- Closes the front of a small air pump, keeps intake air and pressure air apart, and feeds a hose. 20,000 a year.
- Datum: the valve plate's face, on the pump axis. The pump is 27.2 across.
- Outlet valve: 8.2 across, central, with ports inside it. It needs room to lift.
- Seal: O-ring 10 × 1 against the plate.
- Intake air comes through 1.5 holes at radius 8.6, at 50°, 170° and 290°, and goes to valves at radius 8.5, midway between. Their stubs stand 2.1 high.
- Six 1.6 pegs stand 1.2 high at radius 11.15, 14.5° either side of the screws.
- Screws: three, 1.7 mm, at radius 11.5 and the air holes' angles; heads 3.2 across.
- Hose: silicone, 3.5 bore, on the axis.
- Pressure: 0.8 bar in the centre.

Two chambers and a nozzle in one piece make this a moulding; it is ABS, with both chambers open to one side so that one core forms them.

The cover is 3.9 high with a 1.4 roof, which leaves 2.5 inside: 0.4 over the inlet valves' stubs. The central chamber is 8.7 across, 0.25 clear of the outlet valve. A ring wall, 14.4 outside, divides it from the intake chamber and carries the O-ring's groove. The groove is 0.75 deep, so the 1 mm cord is squeezed by a quarter. Its inner wall is 10.1, so the ring clings there during assembly.

Pressure inside the ring pushes with about 95 mm² × 0.08 = 7.6 N, shared by three screws. Their heads sit in 1.3 deep notches, on 4 mm bosses that reach down to the valve plate.

The nozzle is 4.3 across and 5.5 long, and stretches the hose by 23% or more.

The model, in FreeCAD:

```python
"""Pump cover."""

from math import radians, tan
import FreeCAD as App
import Part
from FreeCAD import Vector

DRAFT = tan(radians(0.6))  # of deep moulded walls
PUMP_D, PUMP_WALL = 27.2, 1.5
COVER_H = 3.9
NOZZLE_D = 4.3
NOZZLE_BORE = 2.2
NOZZLE_L = 5.5
HEAD_SCREW_R = 11.5
HEAD_SCREW_ANGLE = 50
HEAD_HOLE = 1.9
BOSS_D = 4
NOTCH_W, NOTCH_DEPTH, COVER_TOP = 3.6, 1.3, 1.4
CHAMBER_D = 8.7
CHAMBER_WALL_D = 14.4
GROOVE_D, GROOVE_W, GROOVE_DEPTH, GROOVE_LEAD = 10.1, 1.35, 0.75, 0.2  # the O-ring clings to its groove's inner wall: 25% of squeeze, 78% full


def revolved(*points):
    """A piece that is round about z, from the (radius, z) corners of its half section."""
    corners = [Vector(r, 0, z) for r, z in points]
    section = Part.Face(Part.makePolygon(corners + corners[:1]))
    return section.revolve(Vector(0, 0, 0), Vector(0, 0, 1), 360)


def at_screws(shape):
    """Copies of a shape at the head screws, with its x axis pointing outwards."""
    moved = shape.translated(Vector(HEAD_SCREW_R, 0, 0))
    return [moved.rotated(Vector(0, 0, 0), Vector(0, 0, 1), HEAD_SCREW_ANGLE + turn) for turn in (0, 120, 240)]


def top_edge(shape):
    return max(shape.Edges, key=lambda e: e.CenterOfMass.z)


ceiling, notch_floor = COVER_H - COVER_TOP, COVER_H - NOTCH_DEPTH

# feeds the inlet valves
ring_chamber = Part.makeCylinder(PUMP_D / 2 - PUMP_WALL, ceiling)
ring_chamber = ring_chamber.cut(Part.makeCylinder(CHAMBER_WALL_D / 2, ceiling))
for boss in at_screws(Part.makeCylinder(BOSS_D / 2, ceiling)):
    ring_chamber = ring_chamber.cut(boss)
for notch_wall in at_screws(Part.makeCylinder(NOTCH_W / 2 + 1, ceiling, Vector(0, 0, notch_floor - 1.2))):
    ring_chamber = ring_chamber.cut(notch_wall)

cover = Part.makeCone(PUMP_D / 2, PUMP_D / 2 - COVER_H * DRAFT, COVER_H)
cover = cover.makeFillet(0.6, [top_edge(cover)])
nozzle = Part.makeCone(NOZZLE_D / 2 + NOZZLE_L * DRAFT, NOZZLE_D / 2, NOZZLE_L, Vector(0, 0, COVER_H))
nozzle = nozzle.makeChamfer(0.3, [top_edge(nozzle)])
cover = cover.fuse(nozzle).removeSplitter()
cover = cover.cut(ring_chamber)

# pressure chamber and the nozzle's bore, then the O-ring's groove round them
tip, inner, outer = COVER_H + NOZZLE_L, GROOVE_D / 2, GROOVE_D / 2 + GROOVE_W
cover = cover.cut(revolved((0, 0), (CHAMBER_D / 2, 0), (CHAMBER_D / 2, ceiling), (NOZZLE_BORE / 2 + (tip - ceiling) * DRAFT, ceiling), (NOZZLE_BORE / 2, tip), (0, tip)))
cover = cover.cut(revolved((inner - GROOVE_LEAD, 0), (outer + GROOVE_LEAD, 0), (outer, GROOVE_LEAD), (outer, GROOVE_DEPTH), (inner, GROOVE_DEPTH), (inner, GROOVE_LEAD)))

# notches for the screw heads, open to the outside
r = NOTCH_W / 2
round_end = Part.Arc(Vector(0, r, notch_floor), Vector(-r, 0, notch_floor), Vector(0, -r, notch_floor)).toShape()
sides = Part.makePolygon([Vector(0, -r, notch_floor), Vector(NOTCH_W, -r, notch_floor), Vector(NOTCH_W, r, notch_floor), Vector(0, r, notch_floor)])
notch = Part.Face(Part.Wire([round_end] + sides.Edges)).extrude(Vector(0, 0, NOTCH_DEPTH))
for cutter in at_screws(notch):
    cover = cover.cut(cutter)
for hole in at_screws(Part.makeCylinder(HEAD_HOLE / 2, COVER_H)):
    cover = cover.cut(hole)

result = cover.removeSplitter()
Part.show(result)
```
